A camera head tilts round this shaft, which stands still. Distances run from its gear wheel's middle, left negative.

The wheel, bore 20, fills ±12; 20 mm bearings follow to ±19. Lip seals for 25 mm run at -22 to -28 and -39.5 to -43.5. On the right a separate sleeve fills +19 to +55. Supporting arms, 7.9 mm thick with 20 mm bores, have inner faces at ±55. Wheel and left arm take 4 mm keys, facing rearward. An M20x1 locknut with tab washer clamps the right arm. Trim caps screw into both ends, M12x1.

Two 4.5 mm leads enter from below at -48.6 and leave upward at -33.9. A 6 mm stop pin at -32.2 points rearward, 34.5 degrees down. Torque reaches 30 N m when someone pushes the head. The ends must stay within ±71, where the covers' bosses meet them. Outdoor air; 50 a year.

The wheel, both bearings and the sleeve slide on from the right, so the shaft is 20 mm there and steps up to 25 mm at -19. That step stops the left bearing, and the thick part carries both left seals. It is turned from 303 stainless, which keeps the seal tracks free of rust.

The 11 mm bore takes the two leads side by side. They pass 10.8 mm windows, one below and one above. Between the windows 3.9 mm of full surface remains, and the outer seal's lip runs on it.

The shaft ends at ±71, with M12x1 threads 11 mm deep. The left thread runs under the arm's keyseat and leaves 1.5 mm there, the thinnest spot under load. Thinner still is the rim between the lower window and the end of the 25 mm part at -54.6: 0.6 mm, and 0.1 mm at its chamfer. It carries nothing, as the arm stands 0.4 mm off, but it must be deburred, since the outer seal slides over it. At a window, taken as an open tube 7 mm thick, torsion gives 30,000 x 7 / (46 x 7³ / 3) = 40 MPa. A slot at the right end holds the washer's tab, and the pin's hole is reamed for a press fit.

The part in CadQuery (millimetres):

```python
"""Tilt shaft. Here z runs to the right, x rearward and y down: so UP means right, DOWN left, FORE rearward, LEFT down and RIGHT up."""

import cadquery as cq

HEAD_DIP = 22
TILT_DOWN = 25
TILT_UP = 50
KEYS = {4: (2.5, 1.8), 5: (3, 2.3), 6: (3.5, 2.8)}  # DIN 6885: depth in the shaft and in the hub
TAB_SLOTS = {20: (4.5, 2), 40: (6.5, 3)}  # width and depth of the inner tab's slot through the thread
HUB_HALF = 12
SEAT_END = HUB_HALF + 7
WHEEL_KEY_SIZE = (4, 22)
LUG_Y = (45, 55)
ARM_T = 7.94
SHAFT_END, SHAFT_BORE, ARM_OUT = 71, 11, LUG_Y[1] + ARM_T
SHAFT_RELIEF, ARM_KEY = (18.4, ARM_OUT - 1, ARM_OUT + 1), (4, 14, 20, -61)
WINDOW_HOLE = 10.8
WINDOW_IN = 48.6
WINDOW_OUT = 33.9
STOP_PIN_Z, STOP_PIN_R, STOP_PIN_ANGLE = -32.2, SHAFT_BORE / 2, HEAD_DIP + (TILT_UP - TILT_DOWN) / 2
DOWEL_GRIP = 0.02


def keyseat(width, length, shaft, z, depth=None):
    x = shaft / 2 - (depth or KEYS[width][0])
    return cq.Workplane("YZ", origin=(x, 0, z)).slot2D(length, width, 90).extrude(2 * width)


def tab_slot(shaft, end, seat):
    """The keyseat for a tab washer: open at the thread's end, and at full width until past the washer's seat."""
    width, depth = TAB_SLOTS[shaft]
    return width, abs(seat - end) + width + 1, shaft, (end + seat) / 2, depth


SHAFT_TAB = tab_slot(20, SHAFT_END, ARM_OUT)
CAP_THREAD = 11

EDGE = 0.5
SEAT_R, COLLAR_R, WHEEL_R = 19.97 / 2, 25 / 2, 20 / 2
STEP_EDGE = (WHEEL_R - SEAT_R) / 2
COLLAR_START = 0.4 - LUG_Y[1]
RELIEF_R = SHAFT_RELIEF[0] / 2
CAP_R = 12 / 2

profile = [
    (CAP_R, -SHAFT_END),
    (SEAT_R - EDGE, -SHAFT_END),
    (SEAT_R, -SHAFT_END + EDGE),
    (SEAT_R, COLLAR_START),
    (COLLAR_R - EDGE, COLLAR_START),
    (COLLAR_R, COLLAR_START + EDGE),
    (COLLAR_R, -SEAT_END - EDGE),
    (COLLAR_R - EDGE, -SEAT_END),
    (WHEEL_R, -SEAT_END),
    (WHEEL_R, SEAT_END + 1 - STEP_EDGE),
    (WHEEL_R - STEP_EDGE, SEAT_END + 1),
    (SEAT_R, SEAT_END + 1),
    # a relief at the end of the thread
    (SEAT_R, SHAFT_RELIEF[1]),
    (RELIEF_R, SHAFT_RELIEF[1]),
    (RELIEF_R, SHAFT_RELIEF[2]),
    (SEAT_R, SHAFT_RELIEF[2]),
    (SEAT_R, SHAFT_END - EDGE),
    (SEAT_R - EDGE, SHAFT_END),
    # the bore, wider at both ends for the caps
    (CAP_R, SHAFT_END),
    (CAP_R, SHAFT_END - CAP_THREAD),
    (SHAFT_BORE / 2, SHAFT_END - CAP_THREAD),
    (SHAFT_BORE / 2, -SHAFT_END + CAP_THREAD),
    (CAP_R, -SHAFT_END + CAP_THREAD),
]

window_in = cq.Workplane("XZ", origin=(0, 0, -WINDOW_IN)).circle(WINDOW_HOLE / 2).extrude(-15)
window_out = cq.Workplane("XZ", origin=(0, 0, -WINDOW_OUT)).circle(WINDOW_HOLE / 2).extrude(15)
stop_pin = (
    cq.Workplane("YZ", origin=(STOP_PIN_R - 3, 0, STOP_PIN_Z))
    .circle((6 - DOWEL_GRIP) / 2)
    .extrude(13)
    .rotate((0, 0, 0), (0, 0, 1), STOP_PIN_ANGLE)
)

result = (
    cq.Workplane("XZ")
    .polyline(profile)
    .close()
    .revolve(360, (0, 0, 0), (0, 1, 0))
    .cut(keyseat(*WHEEL_KEY_SIZE, 20, 0))
    .cut(keyseat(*ARM_KEY))
    .cut(keyseat(*SHAFT_TAB))
    .cut(window_in)
    .cut(window_out)
    .cut(stop_pin)
)
```
